The cap closes the top of a toy bird cage and carries the hook that the toy hangs from. Datum: top of the cage crown's rim, on the axis, mm.
- The rim is 31 inside and 35 outside. Inside it are two opposite slots, radius 11.5 to 13.3 and 5.3 wide, whose lower edge is at z -2.2.
- The hook ends in two legs, 2.2 thick and 4.65 either side of the axis, with pegs 2.1 thick pointing outward to 9.4. From 8.3 out each peg has a lip 0.6 higher.
- The pegs' line is level at z 6.1, turned 27 degrees from the line through the slots.
- The legs spring inward up to 3 each for fitting. The hook must then swing 30 degrees each way, and a pull must not free it.
- Load: 1.7 N hanging, 90 N grip pull.
- Fitted by hand, without tools; 200,000 a year.

Everything here snaps, so I use polypropylene, moulded as a dome with a 1.3 mm wall and a 14 mm opening for the hook.

Four tabs, 5 mm wide and about 0.9 thick, go through the crown, a quarter turn apart. Their barbs catch 0.6 mm under the slots' edge. Two tabs would be too weak for the grip pull. 90 N on the 6 mm² of their barbs is only 15 MPa. But the slot's edge pulls 0.55 mm off the middle of each tab, so 45 N would bend it with 25 N mm: 37 MPa, and 47 with the 10 MPa of plain tension. Polypropylene yields at about 30. Four tabs halve the stress to 23 MPa, to be tested.

The crown in the brief has two slots. I ask the cage's designer for two more of the same size, 5.3 wide and from radius 11.5 to 13.3, a quarter turn from the first. The cap then also goes on a quarter turn out, so the fitter has to watch the pegs' line. Each tab takes about 20 N to push in, so the four need some 80 N: a push with the palm, still without tools. Each barb needs a slide in the mould, four in all.

The hook's seats have to mould without cores from the side. Inside the opening each peg lies in a cradle open above. Outside it, the peg runs under a roof open below. The mould's two halves meet between them on a cone leaning 3 degrees. The roof ends 8.1 mm from the axis, just inside the peg's lip. A pull lifts the lip behind the roof, and then the legs can't close. With no load the peg drops and the hook can be squeezed out again.

The rim of the opening stops the hook at about 33 degrees each way.

The part in CadQuery (millimetres):

```python
"""Cap. Z counts from the ground under the toy: the brief's datum, the top of the crown's rim, is at z 123.3 (CROWN_TOP). The tabs lie on the X and Y axes."""

import math
import cadquery as cq

PLAY = 0.25
CATCH_GAP = 0.2
SHUT_OFF = 3
CROWN_Z = 121.1
CROWN_TOP = 123.3
CAP_R = 17
CAP_STEP = (13.3, 127.7)
CAP_TOP = 134.8
CAP_OPEN = 7
CAP_WALL = 1.3
TAB_R, TAB_W, TAB_T, TAB_Z, BARB = 13.2, 5, 0.9, 119.3, 0.7
HOOK_AXIS = 153
HOOK_Z = 129.4
LOOP_D = 2.2
HOOK_PEG = 9.4
CRADLE_IN, CRADLE_OUT, CRADLE_W, PEG_LIP = 6, 8.1, 4.2, 0.6
DIMPLE_TURN = 206
DIMPLE_AT = (10.9, 133.7)
DIMPLE_R = 1.5


def lean(length, angle):
    return length * math.tan(math.radians(angle))


def turned(body, angle):
    return body.rotate((0, 0, 0), (0, 0, 1), angle)


def cap_line(wall):
    """The cap's outline from brim to opening, wall inside its skin."""
    r, z = CAP_STEP
    return [(CAP_R - wall, CROWN_TOP),
            (CAP_R - 0.9 - 0.8 * wall, CROWN_TOP + 2.8 - 0.6 * wall),
            (r - 0.85 * wall, z - 0.9 * wall),
            (r - 2.2 - 0.8 * wall, z + 4.1 - 0.6 * wall),
            (CAP_OPEN + (-0.3 if wall else 0.7), CAP_TOP - 0.85 * wall)]


def cap_opening(bottom):
    """The hole in the cap's top, down to that height. The mould's halves shut on its cone in the cradles' windows."""
    return cq.Workplane(obj=cq.Solid.makeCone(
        CAP_OPEN - lean(CAP_TOP - bottom, SHUT_OFF), CAP_OPEN + lean(1, SHUT_OFF),
        CAP_TOP + 1 - bottom, cq.Vector(0, 0, bottom), cq.Vector(0, 0, 1)))


def peg_slot(middle):
    """The room for the hook's pegs, its middle that far above their axis."""
    width = LOOP_D + PLAY / 2
    slot = (cq.Workplane("YZ").center(0, HOOK_Z + middle)
            .slot2D(3 + width, width, 90).extrude(HOOK_PEG + 1, both=True))
    return turned(slot, HOOK_AXIS)


outer, inner = cap_line(0), cap_line(CAP_WALL)
lip = (CAP_OPEN - 0.3, CAP_TOP)
cap = (
    cq.Workplane("XZ")
    .moveTo(*outer[0])
    .threePointArc(outer[1], outer[2])
    .threePointArc(outer[3], outer[4])
    .lineTo(*lip)
    .lineTo(*inner[4])
    .threePointArc(inner[3], inner[2])
    .threePointArc(inner[1], inner[0])
    .close()
    .revolve(360, (0, 0), (0, 1))
)

# Each peg of the hook lies in a cradle that is open above, and reaches under a roof that is open below and just passes the peg's lip
cradle_seat = peg_slot(1.5).intersect(cap_opening(CROWN_TOP))
roof_seat = peg_slot(PEG_LIP - 1.5).cut(cap_opening(CROWN_TOP))

cradle = (
    cq.Workplane("XZ")
    .polyline([(CRADLE_IN, HOOK_Z - 2), (CRADLE_OUT - 0.05, HOOK_Z - 2), (CRADLE_OUT + 0.02, HOOK_Z + 4.2),
               (CRADLE_IN + 0.8, HOOK_Z + 4.8), (CRADLE_IN, HOOK_Z + 0.6)])
    .close()
    .extrude(CRADLE_W / 2, both=True)
)
for turn in (HOOK_AXIS, HOOK_AXIS + 180):
    cap = cap.union(turned(cradle, turn))
cap = cap.cut(cap_opening(HOOK_Z + 0.5)).cut(cradle_seat).cut(roof_seat)

dimple = cq.Workplane("XY").sphere(DIMPLE_R).translate((DIMPLE_AT[0], 0, DIMPLE_AT[1]))
cap = cap.cut(turned(dimple, DIMPLE_TURN))

# Four barbed tabs go through the crown; two would yield under the grip pull
catch, root = CROWN_Z - CATCH_GAP, CAP_STEP[1] - 0.6
tab = (
    cq.Workplane("XZ")
    .polyline([(TAB_R + BARB + 0.1, root), (TAB_R - TAB_T - 0.1, root), (TAB_R - TAB_T + 0.05, TAB_Z),
               (TAB_R - 0.1, TAB_Z), (TAB_R + BARB, catch - 0.4), (TAB_R + BARB, catch), (TAB_R, catch),
               (TAB_R, CROWN_TOP), (TAB_R + BARB + 0.03, CROWN_TOP)])
    .close()
    .extrude(TAB_W / 2, both=True)
)
for turn in (0, 90, 180, 270):
    cap = cap.union(turned(tab, turn))

result = cap
```
